- At the far end of a 4.4 m belt loop, this wheel turns the belt back. It transmits no torque.
- Belt: steel-corded, 50 mm wide, toothed on the side that meets the wheel. The driving pulley at the other end is 49.1 mm outside.
- The two runs pull with 3,000 N together, at about 2 turns a second.
- It runs on two ball bearings 20 x 42 x 12 on a fixed axle, with a loose ring between their outer rings. From end to end the set measures 57 mm.
- The set is pushed in from one end. The outer rings turn with the wheel and must not creep.
- Room: 70 mm along the axle, 75 mm in diameter.
- Clean indoor air. 20 a year.

Since the wheel passes no torque, it needs no teeth: a smooth drum turned from 6061 aluminium does. Only the tips of the belt's teeth touch it, on about half of the belt's face, so they press it with about 2 x 3,000 / (49.1 x 50) = 2.4 MPa. That is still little for aluminium, and anodising guards the track against wear. The bore is masked for it, since the layer would tighten the bearings' fit.

The track is 49.1 mm in diameter like the driving pulley, so the two runs stay nearly parallel. It is 56 mm wide between two rims, each 2 mm thick and 3 mm high. The 50 mm belt gets 3 mm of play on each side and cannot walk off.

The bore is 41.99 mm, a light press for the 42 mm outer rings, because they turn under a load of fixed direction. It ends at a 3 mm lip with a 36 mm opening. With the 57 mm bearing set this makes the drum 60 mm long. A 0.5 mm lead-in starts the bearings straight.

Track and bore are cut in one chucking, so the belt does not feel runout.

CAD program (CadQuery, mm):

```python
"""Big idler."""

import cadquery as cq

Y_PULLEY_D = 49.1  # AT10
BIG_BEARING_D = 42
BIG_IDLER_D = Y_PULLEY_D
BIG_IDLER_WIDTH = 60
BIG_IDLER_LIP = 3
IDLER_RIM = 2
IDLER_RIM_H = 3
PRESS = 0.01
LEAD_IN = 0.5


def turned(*profile):
    """Revolves a half section of (radius, z) about z."""
    return cq.Workplane("XZ").polyline(profile).close().revolve(360, (0, 0), (0, 1))


def idler_bore(bearing_d, width, lip_h):
    seat, lip = (bearing_d - PRESS) / 2, bearing_d / 2 - lip_h
    return [(seat + LEAD_IN, width), (seat, width - LEAD_IN), (seat, lip_h), (lip, lip_h), (lip, 0)]


def make_big_idler():
    r, rim, w = BIG_IDLER_D / 2, BIG_IDLER_D / 2 + IDLER_RIM_H, BIG_IDLER_WIDTH
    bore = idler_bore(BIG_BEARING_D, w, BIG_IDLER_LIP)
    return turned((rim, 0), (rim, IDLER_RIM), (r, IDLER_RIM), (r, w - IDLER_RIM), (rim, w - IDLER_RIM), (rim, w), *bore)


result = make_big_idler()
```
